This ring holds a plastic tube in a compression fitting. The tube is PFA, 6.35 mm outside, with a groove cut round it to about 6 mm diameter. The groove lies just behind the rear face of a front ferrule, which does the sealing; that face is flat, 6.55 inside and 10.6 outside.

Measured from that face, the tube nut's flat inner roof is at 2.4 mm when finger tight. The nut's bore there is 10.9, and its tube hole 6.8. Tightening the nut must push the front ferrule home through this ring. The tube is pushed in from the nut's side, by hand.

Liquid at 12.4 bar and 21 °C pulls on the tube with 39 N. At 148 °C the pressure is 3.4 bar. Acid fumes and drips of HF, HCl and sulphuric acid reach the ring. Two go in each valve, 6,000 a year.

Two jobs meet in one small ring: pass the nut's thrust forward, and lock the tube. Both end faces are flat for the thrust, and the 10.6 outside matches the front ferrule and clears the nut's bore by 0.15 a side.

The lock is a lip of 6.0 mm bore and 0.6 long at the front face, where the groove lies. Behind it the bore opens to 6.75 at the nut's end, so the tube enters easily, spreads the lip by 0.35 on the diameter and lets it click into the groove. The bore is narrower than the tube up to 1.44 from the front face, so the groove must be at least 1.5 wide.

The lip's hold on the tube is an area of π/4 × (6.35² − 6²) = 3.4 mm². At 39 N that is 12 MPa, high for PFA, which yields at about 14, so the pull-out needs a test. PFA still suits best: it bears the acids and the heat, and is elastic enough to snap over the tube. The ring is injection moulded.

The part in build123d (millimetres):

```python
"""Back ferrule. Its lip clicks into the groove that is cut round the tube."""

from build123d import *

SOCKET_D = 6.45
FERRULE_D = 10.6
BACK_L = 2.4
LIP_D = 6


def revolved(*outline):
    """A round body from its outline of (diameter, z)."""
    with BuildPart() as body:
        with BuildSketch(Plane.XZ):
            Polygon(*[(d / 2, z) for d, z in outline], align=None)
        revolve(axis=Axis.Z)
    return body.part


result = revolved((LIP_D, 0), (FERRULE_D, 0), (FERRULE_D, BACK_L), (SOCKET_D + 0.3, BACK_L), (LIP_D, 0.6))
```
